- Closes the gearbox of a robot wrist around its turning tool flange, and holds the flange's bearing down.
- Datum: the housing's end face, on the flange axis.
- The housing's outline is 84 mm wide. Across that it reaches 42 mm to one side of the axis and 50 mm to the other; its corners are cut by 11 mm.
- M4 threads: 32 mm to each side in width, at 32 mm towards the near edge and 38 mm towards the far one.
- A pinion's pocket, 19 mm across, opens in the housing's end face, its centre 38.8 mm towards the far edge. The cap must close it.
- Bearing: 76 mm outside; its outer ring stands 2 mm out of the housing.
- The flange is 65 mm across from 2 to 20 mm. A 65 x 75 x 6 mm lip seal must run on it.
- The torch mount turns from 20.5 mm on.
- Up to 34 N m tries to tilt the bearing.
- Grease within, spatter without. 400 a year.

A bearing that stands 2 mm proud can be clamped directly. The recess under the cap is 1.8 mm deep, so the cap lands on the outer ring and leaves 0.2 mm to the housing, which liquid gasket fills. The screws therefore load the bearing and not the joint. Between the pinion's pocket and the far edge the gasket has only 1.7 mm of land, so its bead must run unbroken there.

The cap is milled from 6061-T6 to the housing's outline and ends 14 mm above its face, 6.5 mm short of the torch mount. From the top, a 75 mm bore takes the seal. Between seal and bearing a 6 mm ledge is left with a 70 mm bore, 2.5 mm clear of the turning flange.

The tilting load is small for four M4 screws: 34 / 0.064 ≈ 530 N, shared by two. Their heads are sunk 4.5 mm. A groove near the far edge serves as the fixed zero mark of the flange.

The model, in build123d:

```python
"""Wrist cap. z = 0 lies 74 mm below the housing's end face; the far edge is towards +y."""

import math
from build123d import *

UP = (0, 0, 1)
DOWN = (0, 0, -1)
AHEAD = (1, 0, 0)
LEFT = (0, 1, 0)
LEAD_IN = 0.5
CLEARANCE = {3: 3.4, 4: 4.5, 5: 5.5, 6: 6.6, 8: 9, 10: 11, 16: 18}
COUNTERBORE = {3: 6.2, 4: 7.6, 5: 9.5, 6: 11.5, 8: 15, 10: 18}
MARK_LENGTH, MARK_WIDTH, MARK_DEEP = 14, 2, 2  # each axis is set to zero by a pair of marks that a blade lines up


def place(point, way):
    """A place at the point, with its z along the way."""
    return Plane(origin=point, x_dir=LEFT if way[0] else AHEAD, z_dir=way).location


def lifted(places, height):
    return [p * Pos(0, 0, height) for p in places]


BELOW = (Align.CENTER, Align.CENTER, Align.MAX)


def drilled(places, d, depth):
    with Locations(*places):
        Cylinder(d / 2, depth, align=BELOW, mode=Mode.SUBTRACT)


def counterbored(places, d, depth, sunk):
    drilled(places, CLEARANCE[d], depth)
    drilled(places, COUNTERBORE[d], sunk)


def bored(at, d, depth):
    """A seat with a lead-in at its mouth."""
    drilled([at], d, depth)
    with Locations(at):
        Cone(d / 2, d / 2 + LEAD_IN, LEAD_IN, align=BELOW, mode=Mode.SUBTRACT)


def marked(*places):
    """Zero marks: grooves along the x of the places."""
    for at in places:
        with BuildSketch(Plane(at * Pos(0, 0, -MARK_DEEP))) as groove:
            SlotOverall(MARK_LENGTH, MARK_WIDTH)
        extrude(groove.sketch, MARK_DEEP + 1, mode=Mode.SUBTRACT)


def outline(corners, inset=0.0):
    """A face inside corners (x, y, radius), which run anticlockwise; inset moves every edge inward."""
    edges, ends = [], []
    for before, corner, after in zip(corners[-1:] + corners[:-1], corners, corners[1:] + corners[:1]):
        here = Vector(*corner[:2])
        come, go = (here - Vector(*before[:2])).normalized(), (Vector(*after[:2]) - here).normalized()
        turn = math.atan2(come.cross(go).Z, come.dot(go))
        inward = Vector(-come.Y - go.Y, come.X + go.X).normalized()
        here += inward * (inset / math.cos(turn / 2))
        if len(corner) < 3:
            ends.append((here, here))
            continue
        radius = max(corner[2] - math.copysign(1, turn) * inset, 1)
        run, bulge = radius * abs(math.tan(turn / 2)), math.copysign(radius / math.cos(turn / 2) - radius, turn)
        ends.append((here - come * run, here + go * run))
        edges.append((len(ends), Edge.make_three_point_arc(ends[-1][0], here + inward * bulge, ends[-1][1])))
    edges += [(k + 1.5, Edge.make_line(a[1], b[0])) for k, (a, b) in enumerate(zip(ends, ends[1:] + ends[:1]))]
    return Face(Wire([edge for _, edge in sorted(edges, key=lambda e: e[0])]))


FLANGE_BEARING = (60, 76, 8)
FLANGE_SEAL = (65, 75, 6)
WRIST_HALF = 42
WRIST_SIDES = (-42, 50)
WRIST_CORNER = 11
WRIST_FACE = 74
WRIST_CAP = 14
GEAR_Z = (56, 68)
CAP_MARK = Rot(0, 0, 90) * Pos(WRIST_SIDES[1] - 3, 0, WRIST_FACE + WRIST_CAP)
CAP_SCREWS = [place((x, y, WRIST_FACE), UP) for x in (-32, 32) for y in (-32, 38)]


def wrist_section(z):
    (right, left), half, cut = WRIST_SIDES, WRIST_HALF, WRIST_CORNER
    front = [(half - cut, right, 6), (half, right + cut, 6), (half, left - cut, 6), (half - cut, left, 6)]
    return Plane.XY.offset(z) * outline(front + [(-x, y, r) for x, y, r in front[::-1]])


WRIST_CAP_UNDER = WRIST_FACE + 0.2  # the cap clamps the bearing's outer ring; liquid gasket closes the gap

end = Pos(0, 0, WRIST_FACE + WRIST_CAP)
with BuildPart() as cap:
    extrude(wrist_section(WRIST_CAP_UNDER), WRIST_FACE + WRIST_CAP - WRIST_CAP_UNDER)
    bored(place((0, 0, WRIST_CAP_UNDER), DOWN), FLANGE_BEARING[1], GEAR_Z[1] + FLANGE_BEARING[2] - WRIST_CAP_UNDER)
    bored(end, FLANGE_SEAL[1], FLANGE_SEAL[2])
    drilled([end], FLANGE_SEAL[1] - 5, WRIST_CAP)
    counterbored(lifted(CAP_SCREWS, WRIST_CAP), 4, WRIST_CAP, 4.5)
    marked(CAP_MARK)

result = cap.part
```
